Needed: 300 pistons a year for a double-acting gripper cylinder at 7 bar. Heights count from the lower stop, angles from +X.

- Bore 82 mm, widening above height 19.5.
- Stroke 12 mm, between a lower stop 27 mm across and an upper one 34 mm across at height 24. The upper one has a pocket, 20 mm across and 5 mm deep, for the rod screw's head, which is 4.4 mm high.
- Air passages, 3 mm wide, centred at heights 2.1 and 23.1. They must stay open, and the seal must not cross them.
- Seal: O-ring 76 by 3.
- Rod: 15.92 mm across, its end at height 3 when the piston is down. An M8 screw with a 17.8 mm collar and an 8 by 1.5 O-ring joins it from above.
- A 2 mm pin stands 2.5 mm out of the rod's end, 6 mm off axis at -90°.
- Two switches outside the bore, at about -70° and -63°, sense 8 by 4 mm magnets.
- Thrust 3.7 kN. The rod's other guides take side loads.

Stops 24 mm apart and a 12 mm stroke fix the height at 12 mm. I turn the piston from 7075-T6, which is light and does not screen the magnets, and anodise it.

The seal decides the layout. When down it must stay above the lower passage, which ends at height 3.6. When up it must stay below the widening, which allows 7.5 mm on the piston. The groove lies from 3.7 to 7.3 mm. Its root of 76.7 mm squeezes the 3 mm cord by 12 per cent.

The land is 81.7 mm across, so only the seal touches the bore. Both ends are relieved to 78 mm to keep the passages open.

A 3 mm socket centres the rod, and a hole with a wide mouth finds its pin. The pin keeps the magnets, in pockets from below, turned towards the switches. Two M4 holes at unequal distances take a handle that fits one way round.

The model, in FreeCAD:

```python
"""Piston."""

import math
import FreeCAD as App
import Part
from FreeCAD import Vector

EDGE = 0.3
LEAD_IN = 0.5
BOLT_ANGLES = (-90, 30, 150)
BORE_D = 82
PISTON_H = 12
PISTON_PLAY = 0.3
PISTON_RELIEF_D, PISTON_RELIEF_TOP, PISTON_SKIRT = 78, 2, 2.5
PISTON_GROOVE_D = 76.7
PISTON_GROOVE_W = 3.6
PISTON_GROOVE_Z = 3.7
PULLER_XS, PULLER_D, PULLER_THREAD, PULLER_DRILL, PULLER_DRILLED = (-22, 28), 4, 7, 3.3, 8.5  # a handle that fits one way round holds, clocks and pulls the piston
ROD_D = 16
SOCKET_H = 3
ROD_BOLT_HOLE = 8.4
BOLT_SEAL_SEAT_D = 11.8
BOLT_SEAL_SEAT_H = 1.2
KEY_PIN_R = 6
KEY_PIN_PROUD = 2.5
KEY_HOLE_D = 2.2
KEY_MOUTH_D = 3.2
MAGNET_D, MAGNET_H, MAGNET_R, MAGNET_ANGLES, GLUE_GAP = 8, 4, 33, (-74.5, -58.5), 0.1  # they face the switches
UP, DOWN = Vector(0, 0, 1), Vector(0, 0, -1)


def polar(radius, angle, across=0):
    """x and y of a point that lies radius along a ray and across to its left."""
    a = math.radians(angle)
    return radius * math.cos(a) - across * math.sin(a), radius * math.sin(a) + across * math.cos(a)


MAGNETS = [polar(MAGNET_R, a) for a in MAGNET_ANGLES]
KEY_PIN_AT = polar(KEY_PIN_R, BOLT_ANGLES[0])
PULLERS = [(x, 0) for x in PULLER_XS]


def section(*points):
    """A closed outline in the XZ plane."""
    corners = [Vector(x, 0, z) for x, z in points]
    return Part.Face(Part.makePolygon(corners + corners[:1]))


def countersunk(radius, mouth, depth, angle, at, direction):
    """The cylinder and the full cone that cut a countersunk hole."""
    cone_h = mouth / math.tan(math.radians(angle / 2))
    return [Part.makeCylinder(radius, depth, at, direction),
            Part.makeCone(mouth, 0, cone_h, at, direction)]


r, relief, root, socket = (BORE_D - PISTON_PLAY) / 2, PISTON_RELIEF_D / 2, PISTON_GROOVE_D / 2, ROD_D / 2
crown, low, high = PISTON_H - PISTON_RELIEF_TOP, PISTON_GROOVE_Z, PISTON_GROOVE_Z + PISTON_GROOVE_W
pocket = (MAGNET_D + GLUE_GAP) / 2
piston = section(
    (0, SOCKET_H), (socket, SOCKET_H), (socket, EDGE), (socket + EDGE, 0), (relief - EDGE, 0), (relief, EDGE), (relief, PISTON_SKIRT),
    (r - EDGE, PISTON_SKIRT), (r, PISTON_SKIRT + EDGE), (r, low), (root, low), (root, high), (r, high),
    (r, crown - EDGE), (r - EDGE, crown), (relief, crown), (relief, PISTON_H - EDGE), (relief - EDGE, PISTON_H), (0, PISTON_H)
).revolve(Vector(0, 0, 0), UP, 360)

top = Vector(0, 0, PISTON_H)
cutters = [Part.makeCylinder(ROD_BOLT_HOLE / 2, PISTON_H, top, DOWN),
           Part.makeCylinder(BOLT_SEAL_SEAT_D / 2, BOLT_SEAL_SEAT_H, top, DOWN)]
for x, y in PULLERS:
    at = Vector(x, y, PISTON_H)
    cutters += countersunk(PULLER_D / 2, PULLER_D / 2 + EDGE, PULLER_THREAD, 90, at, DOWN)
    cutters.append(Part.makeCylinder(PULLER_DRILL / 2, PULLER_DRILLED, at, DOWN))
for x, y in MAGNETS:
    cutters += countersunk(pocket, pocket + EDGE, MAGNET_H + GLUE_GAP, 90, Vector(x, y, 0), UP)
cutters += countersunk(KEY_HOLE_D / 2, KEY_MOUTH_D / 2, KEY_PIN_PROUD + LEAD_IN, 118, Vector(*KEY_PIN_AT, SOCKET_H), UP)
for cutter in cutters:
    piston = piston.cut(cutter)

result = piston.removeSplitter()
Part.show(result)
```
